A curved robot door, 0.5 kg with its weight 165 mm off the axis, hangs from a spindle and turns 92 degrees. This part joins the two. Datum: the axis and the spindle flange's top face.

- Spindle: flange 32 across, three M4 threads on a 23 mm circle, and a 12 mm collar 6 high, on which a 20 mm pulley hub sits.
- Door: its top's underside lies 3 mm up and is flat from radius 102 to 125. Three M3 screws come from above at radius 113, in the middle and 20 degrees to each side.
- Lock: a 6 mm bolt rises at radius 70 on the middle line.
- End stops: rubber buffers meet the part at radius 45, 28 degrees either side of the middle.
- End sensing: inductive sensors, range 4 mm, at radius 78, 2 degrees inside those lines, their faces 1 mm below the datum.
- 2,000 a year.

The inductive sensors settle the material: they see mild steel at their full range. So the arm is a flat 3 mm piece of S235, laser-cut, tapped, tumbled and zinc-plated.

Its shape is a 56 degree wedge of 123 mm radius. The wedge's two edges serve as stop faces and as sensor flags, so neither needs a part of its own. The wide end backs the door's flat top and has the three M3 threads.

A 40 mm hub with a 12.3 mm hole centres on the collar. The low screw heads there, 2.2 mm high, fit under the pulley. The bolt's hole is 8.5 mm, which lets the bolt enter although the door stops on soft rubber.

At the narrow neck, 5 N × 145 mm and the arm's own 1.6 N × 60 mm bend a section about 22 mm wide: 25 MPa. The door screws sink by about 0.15 mm, small against the 1 mm gap to the sensors.

The part in build123d (millimetres):

```python
"""Door arm, drawn where it sits in the robot: z counts from the floor, so the spindle flange's top face is at z = 894, and the door's middle lies toward -y.

Most values and screws below, and their comments, are those of the robot's other parts.
"""

import math
from build123d import *

WALL = 3
DRAFT = 1
SKIRT_WALL = 3
FOOT_Z = 42
RING_Z = 226
WAIST_R, WAIST_Z = 214, 470
SLOPE = 10  # of the cap, down toward the door
BEZEL_Y = 88
BEZEL_Z = 963
BEZEL_TILT = 6
LIDAR_Y = 180
MOUNT_R = 212
MOUNT_BEARINGS = (45, 135, 225, 315)
TIER_SCREW_R = 219
TIER_BEARINGS = range(0, 360, 60)
CHARGE_Z = 124
SHELL_SCREW_Y, SHELL_SCREW_Z, SPOT = 9, (490, 605, 660, 742), 0.7
SHIELD_BOSS = (75, -170, 495)
VISOR_BOSS = (62, 170, 868)
CAP_POSTS = [(-84, 160, 80), (84, 160, 80), (-168, -48, 60), (-92, -55, 60)]  # x, y, length; the cap only rests on the last
PANEL, PANEL_PAD, CLAMP_X, CLAMP_REACH, CLAMP_TAB = (170, 104, 26), (16, 90, 2), 60, 62, 24  # the pad is squeezed from 3
PANEL_SEAL = 1
PANEL_BACK = WALL + PANEL_SEAL + PANEL[2]
DOOR_R = 197.5
DOOR_TOP = 900
DOOR_SCREW_R = 113
DOOR_SCREW_BEARINGS = (250, 270, 290)
BIN_H = 323.5
BIN_WALL = 2.5
BIN_FOOT = 8
BIN_FEET = [(x, y) for x in (-95, 95) for y in (-100, 100)]
TRACK_FEET = (-43, 16, 43)
TRACK_R, TRACK_BEARINGS = DOOR_R - WALL / 2, (-93.2, 5.2)
HEADER_SCREW_R = 178
HEADER_BEARINGS = (228, 270, 312)
STOUT = 4
SHEET = 3
THIN = 2
PLATE_Z = 95
PLATE_T = 8
PLATE_TOP = PLATE_Z + PLATE_T
DECK_TOP = RING_Z - WALL
DECK_Z = DECK_TOP - STOUT
SHELF_Z = 511
SHELF_TOP = SHELF_Z + SHEET
ROOF_Z = SHELF_TOP + BIN_FOOT + BIN_WALL + BIN_H
ROOF_TOP = ROOF_Z + SHEET
CLEAR = {3: 3.4, 3.5: 3.9, 4: 4.5, 5: 5.5, 6: 6.6}  # ISO 273 medium
CASTOR_SEAT = 3  # thickness of the plate
CASTOR_HX = 56  # spacing of the plate's holes, both ways
GUIDE_WR = 15  # rail width
GUIDE_HR = 15  # rail height
GUIDE_PITCH = 60  # rail holes' pitch
GUIDE_SINK = 5.3  # counterbore depth
GUIDE_H = 28  # height from the rail's underside to the carriage's top
GUIDE_HOLES = 26  # pitch of the carriage's M4 holes, both ways
GEAR_OFF = 7  # shaft from the gearbox's middle
GEAR_RING = 31  # circle of the six M3 threads, diameter
CASTOR_AT = [(x, y) for x in (-62, 62) for y in (-157, 160)]  # as far out as they swivel, 2.5 clear of the skirt at the end of its stroke
WHEEL_D = 170
AXLE_Z = WHEEL_D / 2
CARRIER_X = 135
CARRIER_T = 30
CARRIER_FOOT_H = 40
CLAMP_GAP = 0.5
CAP_BAR, CAP_SCREW_Y = (50, 15), 17  # axle cap
GUIDE_X, GUIDE_Y, GUIDE_Z = CARRIER_X - CARRIER_T / 2 - GUIDE_H, -48, (PLATE_TOP + DECK_Z) / 2
GUIDE_BAR = (20, 40)
GUIDE_SEAT = (GUIDE_WR + 0.1, 1)
ROLL_BAR_Y = 104
FORK = (15, 40, 23)
FORK_X = 76
FORK_SCREW_Y = (12, 25)
SEAT_T = 3
WASHER, LARGE_WASHER = {3: (7, 3.2, 0.5), 4: (9, 4.3, 0.8), 5: (10, 5.3, 1)}, (12, 4.3, 1)  # ISO 7089 and ISO 7093
SPRING_Z = AXLE_Z + CLAMP_GAP + CARRIER_FOOT_H + SEAT_T
PILLAR_AT = [*((x, y) for x in (-160, 160) for y in (-128, 128)), (0, 125), (0, -203)]
BATTERY_Y = -4
BATTERY_Z = PLATE_TOP + THIN
TRAY_PITCH = (160, 164)
KEEPER_SCREW = (18, -120)
HATCH_Y = -131
CHARGE_Y = 223
CHARGE_FOOT = (24, 206)
INSULATOR = (76, 44, 15)
INSULATOR_PITCH = 60
MOTOR_WAY = (94, 55)
LOOM_WAY = (-146.8, 52)
CLIP_LEG = 8
CLIP_GRIP = 2.6
MOTOR_LEAD_D, MOTOR_CLIP_Y, MOTOR_CLIP_H, LOOM_D, LOOM_CLIP_Z = 6, 130, 30, 14, 420
POST = 20
POST_X = 145
POST_Y = 90
POST_SLOT = [(10, 3.1), (8.4, 3.1), (8.4, 5.2), (6.3, 5.2), (4.2, 3.1)]  # half a slot
BRACKET_SCREW_Z = (390, 480)
SHELF_SCREW = (171, 60)
CAMERA_PITCH = 45
LOW_CAMERA_Z = 463
HIGH_TAB_Y = 151
HIGH_TAB_ANGLE = 55
HIGH_CAMERA_AT = 25
HOUSING_PCD = 40
HOUSING_FLOOR = 4
COLLAR_D = 12
FLANGE_PCD = 23
DOOR_ARM_Z, DOOR_ARM_R, DOOR_ARM_HALF, DOOR_HUB_R = DOOR_TOP - WALL - SHEET, 123, 28, 20
BELT_CENTRES = 159.5
BRIDGE_H = 40
BRIDGE_Z = ROOF_TOP + BRIDGE_H
BRIDGE_FEET = [(-115, 0), (-62, -30), (-40, 55), (30, 62)]
LATCH_AT = (0, -70)
LATCH_PITCH = 36
LATCH_HOLE = 8.5
COMPUTER_AT = (0, HATCH_Y)
COMPUTER_PITCH = (164, 80)
SOCKETS_AT = (-119, -108)
SOCKETS_PITCH = (0, 54)
RESERVE_AT = (88, 143)
RESERVE_PITCH = (72, 0)
DRIVER_AT = (0, 65)
DRIVER_PITCH = (140, 70)
ROUTER_AT = (170, 0)
ROUTER_PITCH = (36, 98)
CONTACTOR_AT = (-162, 6)
CONTACTOR_PITCH = (0, 54)
FUSE_AT = (-170, -52)
FUSE_PITCH = (0, 36)
FAN = (60, 15)
FAN_AT = (-86, 147)
FAN_PITCH = 50
LIDAR_PITCH = 44
LIDAR_RISE = 5
LIDAR_FEET = [(-39, 195), (39, 195), (0, 141)]
BOARD_T, BOARD_RISE, BOARD_INSET = 1.6, 8, 5
BOARDS = {  # size, place, and where each lead plugs in
    "Power board": ((120, 84), (-61, -30, DECK_TOP + BOARD_RISE), {
        "battery": (-47, -16), "drives": (-47, 16), "charge": (-21, 34), "fan": (-9, 35), "coil": (2, 35), "left brake": (13, 35), "right brake": (23, 35),
        "lidar": (33, 35), "router": (43, 35), "release": (54, 22), "link": (44, 0), "computer": (12, -34), "loom": (26, -34), "stop": (41, -35), "reserve": (-12, -37)}),
    "Motion board": ((120, 84), (61, -30, DECK_TOP + BOARD_RISE), {
        "link": (-44, 0), "driver": (-43, 35), "drop 3": (-30, 35), "drop 1": (-18, 35), "sonar 3": (-6, 35), "sonar 2": (6, 35), "sonar 1": (18, 35),
        "drop 2": (30, 35), "drop 4": (42, 35), "ring": (53, 12), "bumper 1": (53, -12), "bumper 2": (53, -24), "drop 5": (40, -35), "computer": (0, -35), "loom": (-30, -35)}),
    "Door board": ((104, 60), (0, 108, ROOF_TOP + BOARD_RISE), {
        "supply": (-44, 8), "bus": (-44, -8), "motor": (-30, -23), "shut": (-15, -23), "lamp": (-4, -23), "latch": (12, -23), "open": (34, -23),
        "panel": (44, 8)}),
}
SIDES = (-1, 1)
FLIP = Rot(180, 0, 0)


def tan(degrees):
    return math.tan(math.radians(degrees))


def polar(radius, bearing):
    return radius * math.cos(math.radians(bearing)), radius * math.sin(math.radians(bearing))


def facing(point, way):
    """A place whose z axis points that way."""
    way = Vector(way)
    return Plane(point, x_dir=Vector(0, 0, 1).cross(way) if way.X or way.Y else (1, 0, 0), z_dir=way).location


def sloped(z, y=0, tilt=SLOPE):
    """A plane that falls toward the door."""
    return Plane((0, y, z), x_dir=(1, 0, 0), z_dir=(0, -tan(tilt), 1))


def waist_r(z):
    return WAIST_R - (z - WAIST_Z) * tan(DRAFT)


def on_seam(side, y, z, depth=0):
    """A place on the side seam, looking outward, so deep under the skin."""
    return facing((side * waist_r(z), y, z), (side, 0, tan(DRAFT))) * Pos(0, 0, -depth)


BEZEL_PLANE = sloped(BEZEL_Z, BEZEL_Y, BEZEL_TILT)
CLAMP_KNEES = [BEZEL_PLANE.from_local_coords((0, s * CLAMP_REACH, -PANEL_BACK - PANEL_PAD[2])) for s in SIDES]
CLAMP_SCREWS = [(x * CLAMP_X, knee.Y + s * (CLAMP_TAB - 8), knee.Z) for x in SIDES for s, knee in zip(SIDES, CLAMP_KNEES)]


def corners(across, along, about=(0, 0)):
    """The two or four points of a hole pattern."""
    return sorted({(about[0] + x * across / 2, about[1] + y * along / 2) for x in SIDES for y in SIDES})


def above(z, points):
    return [Pos(x, y, z) for x, y in points]


def below(z, points):
    return [Pos(x, y, z) * FLIP for x, y in points]


def within(places, spots):
    return [place * spot for place in places for spot in spots]


def board_holes(name):
    return corners(*(size - 2 * BOARD_INSET for size in BOARDS[name][0]))


CASTORS = within(above(PLATE_Z, CASTOR_AT), [Rot(0, 0, -90)])
CARRIERS = above(AXLE_Z, corners(2 * CARRIER_X, 0))
GUIDE_POST_AT = corners(2 * (GUIDE_X + GUIDE_SEAT[1]) - GUIDE_BAR[0], 0, (0, GUIDE_Y))
GUIDES = [facing((side * GUIDE_X, GUIDE_Y, GUIDE_Z), (side, 0, 0)) * Rot(0, 0, 90) for side in SIDES]
CARRIAGE_WASHERS = within(GUIDES, above(GUIDE_H + CARRIER_T, corners(GUIDE_HOLES, GUIDE_HOLES)))
FORKS = above(PLATE_TOP, corners(2 * FORK_X, 0, (0, ROLL_BAR_Y)))
SPRING_AT = corners(2 * CARRIER_X, 0)
MOUNT_AT = [polar(MOUNT_R, bearing) for bearing in MOUNT_BEARINGS]
CHARGE_FACE = facing((0, CHARGE_Y, CHARGE_Z), (0, 1, 0))
CLIP_STANDOFFS = [Pos(side * (MOTOR_WAY[0] + MOTOR_LEAD_D / 2 + CLIP_LEG), MOTOR_CLIP_Y, PLATE_TOP) * Rot(0, 0, turn) for side, turn in zip(SIDES, (180, 0))]
CLIPS = [*within(CLIP_STANDOFFS, [Pos(0, 0, MOTOR_CLIP_H)]),
         facing((-POST_X - POST / 2, LOOM_WAY[1] - LOOM_D / 2 - CLIP_LEG, LOOM_CLIP_Z), (1, 0, 0)) * Rot(0, 0, 180)]
CLIP_WASHERS = within(CLIPS, [Pos(0, 0, CLIP_GRIP)])
POST_AT = corners(2 * POST_X, 2 * POST_Y)
SLOT_NUTS = [facing((x + math.copysign(POST_SLOT[1][0], x), y, z), (x, 0, 0)) * Rot(0, 0, 90) for x, y in POST_AT for z in BRACKET_SCREW_Z]
BRACKET_WASHERS = within(SLOT_NUTS, [Pos(0, 0, POST / 2 - POST_SLOT[1][0] + STOUT)])
TRACKS = [Rot(0, 0, bearing) for bearing in TRACK_BEARINGS]
CAMERAS = [facing((0, SHIELD_BOSS[1], LOW_CAMERA_Z), (0, -1, 0)),
           facing((0, HIGH_TAB_Y, ROOF_Z + SHEET / 2), (0, *polar(1, HIGH_TAB_ANGLE - 90))) * Pos(0, HIGH_CAMERA_AT, SHEET / 2)]
DOOR_MOTOR = Pos(-BELT_CENTRES, 0, BRIDGE_Z) * Rot(0, 0, 90)
GEAR_HOLES = [(x, y - GEAR_OFF) for x, y in (polar(GEAR_RING / 2, bearing) for bearing in range(30, 360, 60))]
BRIDGE_TOP = BRIDGE_Z + THIN
LATCH_HOLES = corners(LATCH_PITCH, 0, LATCH_AT)
BOARD_STANDOFFS = [Pos(place) * spot for name, (_, place, _) in BOARDS.items() for spot in above(-BOARD_RISE, board_holes(name))]
UNITS = {"Computer": Pos(*COMPUTER_AT, DECK_TOP), "Wheel driver": Pos(*DRIVER_AT, DECK_TOP), "Router": Pos(*ROUTER_AT, DECK_TOP),
         "Contactor": Pos(*CONTACTOR_AT, DECK_TOP), "Fuse holder": Pos(*FUSE_AT, DECK_TOP),
         "Battery sockets": Pos(*SOCKETS_AT, DECK_TOP), "Reserve pack": Pos(*RESERVE_AT, DECK_TOP),
         "Lidar": Pos(0, LIDAR_Y, DECK_TOP + LIDAR_RISE + SHEET), "Touch panel": BEZEL_PLANE.location}
SCREWS = {  # the standard, and the place under each head; those of the chassis and the door drive are locked by a nylon patch (DIN 267-28)
    "Castor screw": ("ISO7380 M5x10", within(CASTORS, below(-CASTOR_SEAT, corners(CASTOR_HX, CASTOR_HX)))),
    "Guide foot screw": ("ISO4762 M6x16", below(PLATE_Z, GUIDE_POST_AT)),
    "Guide head screw": ("ISO7380 M6x16", above(DECK_TOP, GUIDE_POST_AT)),
    "Rail screw": ("ISO4762 M4x16", within(GUIDES, above(GUIDE_HR - GUIDE_SINK, corners(GUIDE_PITCH, 0)))),
    "Carriage screw": ("ISO4762 M4x35", within(CARRIAGE_WASHERS, [Pos(0, 0, WASHER[4][2])])),
    "Fork screw": ("ISO7380 M4x30", within(FORKS, above(FORK[2], [(0, y) for y in FORK_SCREW_Y]))),
    "Axle screw": ("ISO4762 M6x25", within(CARRIERS, below(-CLAMP_GAP - CAP_BAR[1], corners(0, 2 * CAP_SCREW_Y)))),
    "Lower seat screw": ("ISO4762 M4x10", above(SPRING_Z + LARGE_WASHER[2], SPRING_AT)),
    "Upper seat screw": ("ISO4762 M4x8", below(DECK_Z - SEAT_T - LARGE_WASHER[2], SPRING_AT)),
    "Tray screw": ("ISO4762 M5x8", above(BATTERY_Z, corners(*TRAY_PITCH, (0, BATTERY_Y)))),
    "Keeper screw": ("ISO4762 M5x8", above(PLATE_TOP + THIN, corners(2 * KEEPER_SCREW[0], 0, (0, KEEPER_SCREW[1])))),
    "Clip screw": ("ISO7380 M4x8", within(CLIP_WASHERS, [Pos(0, 0, WASHER[4][2])])),
    "Charge bracket screw": ("ISO4762 M5x10", below(PLATE_Z - STOUT, corners(2 * CHARGE_FOOT[0], 0, (0, CHARGE_FOOT[1])))),

    "Insulator screw": ("ISO7380 M4x20", within([CHARGE_FACE], above(INSULATOR[2], corners(INSULATOR_PITCH, 0)))),
    "Pillar foot screw": ("ISO4762 M6x16", below(PLATE_Z, PILLAR_AT)),
    "Pillar head screw": ("ISO4762 M6x16", above(DECK_TOP, PILLAR_AT)),
    "Post foot screw": ("ISO4762 M6x16", below(DECK_Z, POST_AT)),
    "Post head screw": ("ISO4762 M6x16", above(ROOF_TOP, POST_AT)),
    "Skirt screw": ("ISO7380 M4x12", below(FOOT_Z - SKIRT_WALL, MOUNT_AT)),
    "Tier screw": ("ISO7380 M4x8", above(RING_Z, [polar(TIER_SCREW_R, bearing) for bearing in TIER_BEARINGS])),
    "Computer screw": ("ISO7380 M4x6", within([UNITS["Computer"]], above(THIN, corners(*COMPUTER_PITCH)))),
    "Unit screw": ("ISO7380 M4x6", above(DECK_TOP + THIN, [hole for pitch, place in (
        (DRIVER_PITCH, DRIVER_AT), (ROUTER_PITCH, ROUTER_AT), (CONTACTOR_PITCH, CONTACTOR_AT), (FUSE_PITCH, FUSE_AT),
        (SOCKETS_PITCH, SOCKETS_AT), (RESERVE_PITCH, RESERVE_AT)) for hole in corners(*pitch, place)])),
    "Fan screw": ("ISO7380 M4x20", above(DECK_TOP + FAN[1], corners(FAN_PITCH, FAN_PITCH, FAN_AT))),
    "Board screw": ("ISO7380 M3x6", within(BOARD_STANDOFFS, [Pos(0, 0, BOARD_RISE + BOARD_T)])),
    "Board foot screw": ("ISO7380 M3x6", within(BOARD_STANDOFFS[8:], below(-SHEET, [(0, 0)]))),
    "Lidar screw": ("ISO7380 M3x8", below(DECK_TOP + LIDAR_RISE, corners(LIDAR_PITCH, LIDAR_PITCH, (0, LIDAR_Y)))),
    "Lidar plate screw": ("ISO7380 M3x6", above(DECK_TOP + LIDAR_RISE + SHEET, LIDAR_FEET)),
    "Bracket screw": ("ISO7380 M5x10", within(BRACKET_WASHERS, [Pos(0, 0, WASHER[5][2])])),
    "Shelf screw": ("ISO7380 M4x8", above(SHELF_TOP, corners(2 * SHELF_SCREW[0], 2 * SHELF_SCREW[1]))),
    "Bin screw": ("TAPPING 2.9x9.5", below(SHELF_Z, BIN_FEET)),
    "Track screw": ("TAPPING 3.5x19", within(TRACKS, below(SHELF_Z, [polar(TRACK_R, bearing) for bearing in TRACK_FEET]))),
    "Camera screw": ("ISO7380 M3x8", within(CAMERAS, below(-SHEET, corners(CAMERA_PITCH, 0)))),
    "Shield screw": ("TAPPING 3.5x13", [facing((side * SHIELD_BOSS[0], SHIELD_BOSS[1] + SHEET, SHIELD_BOSS[2]), (0, 1, 0)) for side in SIDES]),
    "Visor screw": ("TAPPING 3.5x13", [facing((side * VISOR_BOSS[0], VISOR_BOSS[1] - SHEET, VISOR_BOSS[2]), (0, -1, 0)) for side in SIDES]),
    "Header screw": ("TAPPING 3.5x13", below(ROOF_Z, [polar(HEADER_SCREW_R, bearing) for bearing in HEADER_BEARINGS])),
    "Housing screw": ("ISO7380 M4x10", below(ROOF_Z, [polar(HOUSING_PCD / 2, bearing) for bearing in (0, 120, 240)])),
    "Spindle screw": ("ISO7380 M4x8", below(ROOF_TOP + HOUSING_FLOOR - LARGE_WASHER[2], [(0, 0)])),
    "Motor screw": ("ISO7380 M3x5", within([DOOR_MOTOR], above(THIN + WASHER[3][2], GEAR_HOLES[::2]))),
    "Bridge screw": ("ISO7380 M4x8", above(BRIDGE_TOP, BRIDGE_FEET)),
    "Bridge foot screw": ("ISO7380 M4x8", below(ROOF_Z, BRIDGE_FEET)),
    "Latch screw": ("ISO7380 M3x10", below(ROOF_Z, LATCH_HOLES)),
    "Arm screw": ("ISO7380 M4x8", above(DOOR_ARM_Z + SHEET, [polar(FLANGE_PCD / 2, bearing) for bearing in (60, 180, 300)])),
    "Door screw": ("ISO7380 M3x6", above(DOOR_TOP, [polar(DOOR_SCREW_R, bearing) for bearing in DOOR_SCREW_BEARINGS])),
    "Clamp screw": ("TAPPING 3.5x9.5", [Pos(x, y, z - THIN) * FLIP for x, y, z in CLAMP_SCREWS]),
    "Cap screw": ("ISO7380 M4x8", below(ROOF_Z, [post[:2] for post in CAP_POSTS])),
    "Shell screw": ("ISO7380 M4x8", [on_seam(side, half * SHELL_SCREW_Y, z, SPOT) for half in SIDES for z in SHELL_SCREW_Z for side in SIDES]),
}


def at(name):
    return SCREWS[name][1]


def drilled(*groups, depth=25):
    """Holes in line with places: each group is a diameter and its places."""
    with BuildPart() as holes:
        for diameter, places in groups:
            with Locations(*places):
                Cylinder(diameter / 2, 2 * depth)
    return holes.part


with BuildPart() as arm:
    with BuildSketch(Plane.XY.offset(DOOR_ARM_Z)) as plan:
        Polygon((0, 0), polar(2 * DOOR_ARM_R, 270 - DOOR_ARM_HALF), polar(2 * DOOR_ARM_R, 270 + DOOR_ARM_HALF), align=None)
        Circle(DOOR_ARM_R, mode=Mode.INTERSECT)
        Circle(DOOR_HUB_R)
        fillet(plan.vertices().filter_by_position(Axis.Y, -DOOR_ARM_R, -1), 5)
        Circle(COLLAR_D / 2 + 0.15, mode=Mode.SUBTRACT)
        with Locations(LATCH_AT):
            Circle(LATCH_HOLE / 2, mode=Mode.SUBTRACT)
    extrude(amount=SHEET)
    add(drilled((CLEAR[4], at("Arm screw")), (3, at("Door screw"))), mode=Mode.SUBTRACT)

result = arm.part
```
